- Shows three status lamps at the left of an instrument's front. Each lamp may light only its own legend.
- Datum: x from the middle, z from the bench, depth forward from the bulkhead's front face; mm.
- Bulkhead: 4.5 mm holes at x -160 and -129, z 143.5, with screws from behind. Midway between them sits the grommet for the lamp board's cable, 21 mm across and 2 mm proud of the front face.
- Lamp board: 18 x 36, front face at depth 35, centred on x -144.5. It has 2.4 mm holes at z 129 and 158, and lamps at z 139, 145 and 151.
- A flat film, 40 x 33 x 0.5, is glued over the legends from outside.
- Neighbouring edges: door z 166.5, lower panel z 120.5, drawer front x -117.9. The housing's side is at x -170.
- The front bows from depth 62 at x 0 to 40 at x -170.
- No load beyond wiping with 70% ethanol.
- Make 1,500 a year.

Three lamps only 6 mm apart need walls between them. Two screens run from 0.2 mm in front of the lamp board to the inside of the face, about 8 mm away. Without them each lamp would also light its neighbour's window.

- **Process:** injection moulded PC-ABS V0, 2.5 mm thick, so screens, bosses and bowed face are one piece.
- **Windows:** three of 14 x 3.5 mm, one in front of each lamp.
- **Film seat:** a 40.4 x 33.4 mm recess, 0.7 mm deep in its middle. Its floor is flat although the face is curved, so the film is not bent and does not pull at its glue.
- **Outline:** 51 x 45 mm at the rear, 0.5 mm from door and panel.
- **Bosses:** two of 8.5 mm for M4 inserts reach the bulkhead and hold the rim 3.5 mm in front of it. Two slim ones carry the lamp board on self-tapping screws.

The part in CadQuery (millimetres):

```python
"""Status bezel. Forward is -y, and the bulkhead's front face lies at y = 2: depth = 2 - y."""

import math
import cadquery as cq


def grid(xs, ys):
    return [(x, y) for x in xs for y in ys]


def pm(half, middle=0):
    return middle - half, middle + half


W = 340
H = 488
BULKHEAD_Y = 2
FRONT = 60
BOW = 22
CAP_WALL = 2.5
DRAFT = 1
SEAM = 1.5
GAP = 0.5
BOW_R = ((W / 2) ** 2 + BOW**2) / (2 * BOW)
EDGE_R = 1
BAND_Z, DRAWER_X = (121, 166), 118.5
BAND_MID, CAP_X = sum(BAND_Z) / 2, 144.5
BEZEL = (-W / 2, -DRAWER_X - GAP, *BAND_Z, SEAM)
FILM, LEGEND, LEGEND_Z = (40, 33, 0.5), (14, 3.5), (139, 145, 151)
BOSS_D, INSERT_D, INSERT_L = 9.5, 5, 6  # holes for M4 heat-set inserts, whose knurl stands beyond them
BEZEL_BOSSES = grid(pm(15.5, -CAP_X), (BAND_MID,))
LED_BOSSES, LED_Y, LED_BOARD = grid((-CAP_X,), pm(14.5, BAND_MID)), -33, (18, 36)


def face_y(x):
    return BOW_R - FRONT - math.sqrt(BOW_R**2 - x**2)


def on_face(x, z):
    a = math.asin(x / BOW_R)
    return cq.Plane(
        origin=(x, face_y(x), z),
        xDir=(math.cos(a), math.sin(a), 0),
        normal=(math.sin(a), -math.cos(a), 0),
    )


def bow(inset=0):
    """All that lies behind the bowed front."""
    return cq.Workplane("XY", origin=(0, BOW_R - FRONT, 0)).circle(BOW_R - inset).extrude(H)


def facia(patch, inset=0):
    """One patch of the front as a drafted solid; with an inset, the room inside it."""
    x0, x1, z0, z1, rim = patch
    return (
        cq.Workplane("XZ", origin=((x0 + x1) / 2, -rim, (z0 + z1) / 2))
        .rect(x1 - x0 - 2 * inset, z1 - z0 - 2 * inset)
        .extrude(FRONT, taper=DRAFT)
        .intersect(bow(inset))
    )


def eased(body):
    """A patch with the edge round its face rounded."""
    return body.faces("<Y").edges().fillet(EDGE_R)


def bosses(wall, end, places, d=BOSS_D, bore=INSERT_D, seat=INSERT_L + 1, core=INSERT_D - 0.4):
    """Cored bosses from the inside of the front to y = end."""

    def pins(size, amount, taper):
        return (
            cq.Workplane("XZ", origin=(0, end, 0))
            .pushPoints(places)
            .circle(size / 2)
            .extrude(amount, taper=taper)
        )

    return (
        pins(d, FRONT + end, -0.6)
        .cut(pins(bore + 0.06, seat, 0.6))
        .cut(pins(core, FRONT + end, 0.6))
        .intersect(bow(wall))
    )


film_seat = (
    cq.Workplane(on_face(-CAP_X, BAND_MID))
    .workplane(offset=-FILM[2] - 0.2)
    .placeSketch(cq.Sketch().rect(FILM[0] + 0.4, FILM[1] + 0.4).vertices().fillet(1.7))
    .extrude(2, taper=-15)
)

# the lamps shine through these
legends = (
    cq.Workplane("XZ", origin=(0, LED_Y, 0))
    .pushPoints(grid((-CAP_X,), LEGEND_Z))
    .rect(*LEGEND)
    .extrude(FRONT / 2)
    .edges("|Y")
    .fillet(1)
)

bezel = eased(facia(BEZEL)).cut(eased(facia(BEZEL, CAP_WALL))).cut(film_seat).cut(legends)

# screens: they keep each lamp's light to its own legend
spread = 2 * FRONT / 3 * math.tan(math.radians(0.6))
for a, b in zip(LEGEND_Z, LEGEND_Z[1:]):
    screen = (
        cq.Workplane("XZ", origin=(-CAP_X, LED_Y - 0.2, (a + b) / 2))
        .rect(LED_BOARD[0], 1.2)
        .workplane(offset=FRONT / 3)
        .rect(LED_BOARD[0] + spread, 1.2 + spread)
        .loft(ruled=True)
        .intersect(bow(CAP_WALL))
    )
    bezel = bezel.union(screen)

bezel = bezel.union(bosses(CAP_WALL, BULKHEAD_Y, BEZEL_BOSSES, 8.5))
bezel = bezel.union(bosses(CAP_WALL, LED_Y, LED_BOSSES, 5, 1.8, 5.5, 1.7))

result = bezel
```
